Eight cables, four of 9 mm and four of 6 mm, enter a robot's elbow through a 56 mm port in a 12 mm aluminium wall, and this part closes the port round them to IP40. From the port's centre, the flat face outside is free for 70 mm to the front, 48 to the rear, 70 down and 57 up; the cables arrive as a loose bundle already clamped 80 mm or more away, and their ends carry plugs 21 mm and more across. The air may hold oil mist, the cables hardly move here, and 300 are fitted a year.

The plugs are wider than any hole that would seal on a 9 mm cable, so the cables can't be threaded through. I give each one a hole of its own diameter and join the holes by 0.3 mm slits that start at the lower edge. Each cable is pushed in sideways, and the slit closes behind it, well under the 1 mm that IP40 allows.

The holes are spread so that at least 3 mm of rubber stays between them, and all lie within 20 mm of the centre, clear of the port's rim by 8 mm. The slit of the rear one of the two lowest 6 mm holes (x = 13) leads to the 9 mm hole between them, 17 mm from centre to centre. Led straight to the other 6 mm hole, it would pass only 0.5 mm under that 9 mm hole. The wedge of rubber between it and the 9 mm hole's own slit would hang by this neck, and if it tore off as a cable was pushed in, it would leave a gap of over 2 mm, which fails IP40.

NBR stands oil. It is cut from 6 mm sheet, since a mould wouldn't pay at 300 a year, and that thickness is stiff enough to stay flat over the port. The plate is 116 by 120 mm, with six 4.5 mm holes for M4 screws in two columns at 45 mm pitch, so that the slit lower edge is held down on both sides.

CAD program (build123d, mm):

```python
"""Grommet."""

import math
from dataclasses import dataclass, replace
from functools import cache
from build123d import *

J2_X, J2_Z = -150, 600
ARM_LENGTH = 900
LEAN = 19
WORLD = Location()
ARM = Pos(J2_X, 0, J2_Z) * Rot(0, LEAN, 0)
ELBOW = ARM * Pos(0, 0, ARM_LENGTH) * Rot(0, -LEAN, 0)
PITCH = {3: 0.5, 4: 0.7, 5: 0.8, 6: 1, 8: 1.25, 10: 1.5, 12: 1.75, 16: 2, 20: 2.5}
TAP_DRILL = {3: 2.5, 4: 3.3, 5: 4.2, 6: 5, 8: 6.8, 10: 8.5, 12: 10.2, 16: 14}
CLEARANCE = {3: 3.4, 4: 4.5, 5: 5.5, 6: 6.6, 8: 9, 10: 11, 12: 13.5, 16: 17.5, 20: 22}
COUNTERBORE = {3: 6.5, 4: 8, 5: 10, 6: 11, 8: 15, 10: 18, 12: 20, 16: 26}
HEAD = {3: (5.5, 2.5), 4: (7, 3), 5: (8.5, 4), 6: (10, 5), 8: (13, 6), 10: (16, 8), 12: (18, 10)}  # across, socket
DRILL_POINT = 0.3  # length of a 118 degree point, in diameters
BLACK = "blackened steel"
RUBBER = "black rubber"


def top(z, x=0, y=0):
    return Plane((x, y, z), (1, 0, 0), (0, 0, 1))


def left(y, x=0, z=0):
    return Plane((x, y, z), (1, 0, 0), (0, -1, 0))


def grid(us, vs):
    return tuple((u, v) for u in us for v in vs)


def flipped(points):
    """The same points as they lie on a plane that looks the other way."""
    return tuple((u, -v) for u, v in points)


def box(u0, u1, v0, v1):
    return [(u0, v0), (u1, v0), (u1, v1), (u0, v1)]


def outline(plane, points, r=0):
    """A polygon on a plane with corners of radius r; a point may carry its own radius as a third number."""
    area = sum(a[0] * b[1] - b[0] * a[1] for a, b in zip(points, [*points[1:], points[0]]))
    points = list(points) if area > 0 else list(points)[::-1]
    face = Face(Wire.make_polygon([p[:2] for p in points]))
    for p in points:
        if radius := p[2] if len(p) > 2 else r:
            face = face.fillet_2d(radius, [min(face.vertices(), key=lambda v: math.dist((v.X, v.Y), p[:2]))])
    return plane * face


def profile(points):
    """A half section (radius, z) to be revolved about z."""
    return outline(Plane.XZ, points)


def turned(plane, points):
    """A half section (radius, height) revolved about the plane's normal."""
    return plane * Solid.revolve(profile(points), 360, Axis.Z)


@dataclass(frozen=True)
class Feature:
    name: str
    plane: Plane

    def seen_from(self, frame):
        """The feature in the coordinates of a piece that stands on the plane frame."""
        return replace(self, plane=Plane(frame.location.inverse() * self.plane.location))

    def places(self):
        return [self.plane.location * Pos(*p) for p in self.at]


@dataclass(frozen=True)
class Holes(Feature):
    """Holes below the plane: "drill", "tap", "ream", or "flat" with a flat bottom. Metal may stand as high as above. Fine is the pitch of a fine thread."""

    at: tuple
    d: float
    depth: float
    kind: str = "drill"
    through: bool = False
    above: float = 0
    fine: float = 0

    @property
    def pitch(self):
        return self.fine or PITCH.get(self.d, 0)

    @property
    def drill(self):
        return {"tap": self.d - self.fine if self.fine else TAP_DRILL.get(self.d), "ream": self.d - 0.2}.get(self.kind, self.d)

    @property
    def drill_depth(self):
        return self.depth + (0 if self.through else {"tap": 2 * self.pitch, "ream": 1}.get(self.kind, 0))

    def shape(self):
        r, core = self.d / 2, self.drill / 2
        end = [(0, -self.depth), (r, -self.depth)]
        if not self.through and self.kind != "flat":
            tip = [(0, -self.drill_depth - DRILL_POINT * self.drill), (core, -self.drill_depth)]
            end = tip if self.kind == "drill" else [*tip, (core, -self.depth), (r, -self.depth)]
        return turned(Plane.XY, [*end, (r, self.above), (0, self.above)])


def reverse(plane):
    return Plane(plane.origin, plane.x_dir, -plane.z_dir)


@dataclass(frozen=True)
class Fasteners(Feature):
    at: tuple
    d: int
    length: int

    @property
    def names(self):
        return [f"{self.name}-{k + 1}" for k in range(len(self.at))]


@dataclass(frozen=True)
class Screws(Fasteners):
    """A group of socket screws whose heads bear on the plane, and which reach their thread after grip."""

    grip: float
    link: Location = WORLD
    finish: str = BLACK

    def clear(self, above=0):
        return Holes(f"{self.name} holes", self.plane, self.at, CLEARANCE[self.d], self.grip, through=True, above=above)

    def clear_from_behind(self, beyond=0):
        behind = reverse(self.plane.offset(-self.grip))
        return Holes(f"{self.name} holes", behind, flipped(self.at), CLEARANCE[self.d], self.grip + beyond, through=True)

    def sunk(self, depth):
        return Holes(f"{self.name} seats", self.plane.offset(depth), self.at, COUNTERBORE[self.d], depth, "flat")

    def tapped(self, through=0, above=0):
        depth = through or math.ceil(self.length - self.grip + 1.5 * PITCH[self.d])
        return Holes(f"{self.name} threads", self.plane.offset(-self.grip), self.at, self.d, depth, "tap", bool(through), above)

    def copies(self):
        return [self.link * place * make_screw(self.d, self.length) for place in self.places()]


CHEEK_Y = -183
CABLE_PORT = (-97, 238)
GROMMET, GROMMET_COLUMNS, GROMMET_T = box(-69, 47, -66, 54), (-55, 37), 6  # about the port
POWER, SIGNAL, HOSE, EARTH = "orange rubber", "green rubber", "blue plastic", "yellow plastic"
LINES = {  # diameter, finish, and the line's place in the base's, the turret's and the arm's bundle
    "J1 power": (12, POWER, (-8.5, 10), (-7.5, 8.5)),
    "J1 encoder": (6, SIGNAL, (13.5, -8.5), (13.5, -4.5)),
    "J2 power": (12, POWER, (13, 0.5)),
    "J2 encoder": (6, SIGNAL, (-15.5, -5)),
    "J3 power": (9, POWER, (-2.5, -5.5), (-0.5, -4), (-3.5, -3)),
    "J3 encoder": (6, SIGNAL, (-9.5, -13), (-8.5, -12), (-6, -10.5)),
    "J4 power": (9, POWER, (6.5, -11.5), (7.5, -8.5), (9, -5.5)),
    "J4 encoder": (6, SIGNAL, (-15.5, 3), (-14, 2.5), (-9, 8)),
    "J5 power": (9, POWER, (-2, -14.5), (-0.5, -13), (1.5, -10.5)),
    "J5 encoder": (6, SIGNAL, (4, 2), (6, 0), (4.5, 0.5)),
    "J6 power": (9, POWER, (7, 9), (7.5, 7), (7.5, 7.5)),
    "J6 encoder": (6, SIGNAL, (5, -4), (12, 1), (12, 1.5)),
    "air 1": (8, HOSE, (0.5, 14.5), (1, 13.5), (-2.5, 10.5)),
    "air 2": (8, HOSE, (-9, 0), (-8.5, -1.5), (-11, 1)),
    "hand 1": (6, RUBBER, (-9.5, -7), (-12.5, -7.5), (-10.5, -6)),
    "hand 2": (6, RUBBER, (-1.5, 4), (0.5, 3.5), (-0.5, 4)),
    "battery": (4, RUBBER, (14, 8.5), (14, 6)),
    "arm earth": (4, EARTH, (6.5, 15.5), (7, 13.5), (3, 12.5)),
}
GROMMET_SPREAD, GROMMET_SLIT = 1.4, 0.3  # the lines part by this factor, each to a hole of its own
TURRET_GROMMET = {name: Vector(line[4]) * GROMMET_SPREAD for name, line in LINES.items() if len(line) > 4}
ELBOW_GROMMET = {name: Vector(at.X, -at.Y).rotate(Axis.Z, 100) for name, at in TURRET_GROMMET.items() if name.startswith("J")}
GROMMET_SCREWS = Screws("Grommet screw", left(CHEEK_Y - GROMMET_T, *CABLE_PORT), grid(GROMMET_COLUMNS, (-48, -3, 42)), 4, 12, GROMMET_T, ELBOW)


def tip(module, teeth):
    return module * (teeth + 2)


@cache
def make_screw(d, length):
    across, socket = HEAD[d]
    with BuildPart() as screw:
        revolve(profile([(0, -length), (d / 2 - 0.5, -length), (d / 2, 0.5 - length), (d / 2, 0), (across / 2, 0), (across / 2, 0.9 * d), (across / 2 - 0.1 * d, d), (0, d)]), Axis.Z)
        with BuildSketch(top(d)):
            RegularPolygon(socket / 2, 6, major_radius=False)
        extrude(amount=-0.55 * d, mode=Mode.SUBTRACT)
    return screw.part


holes = ELBOW_GROMMET
screws = GROMMET_SCREWS

spots = sorted(holes.values(), key=lambda at: at.Y)
# The rear low hole comes after the 9 mm hole beside it, so that its slit leads there and leaves no thin neck under it
spots[1], spots[2] = spots[2], spots[1]
spots = [Vector(spots[0].X, GROMMET[0][1] - 1), *spots]
with BuildPart() as piece:
    with BuildSketch():
        add(outline(Plane.XY, GROMMET, 5))
        with Locations(*screws.at):
            Circle(CLEARANCE[screws.d] / 2, mode=Mode.SUBTRACT)
        for name, at in holes.items():
            slit = min(spots[: spots.index(at)], key=lambda p: (p - at).length) - at
            with Locations(Location(at, math.degrees(math.atan2(slit.Y, slit.X)))):
                Circle(LINES[name][0] / 2, mode=Mode.SUBTRACT)
                Rectangle(slit.length, GROMMET_SLIT, align=(Align.MIN, Align.CENTER), mode=Mode.SUBTRACT)
    extrude(amount=GROMMET_T)

result = piece.part
```
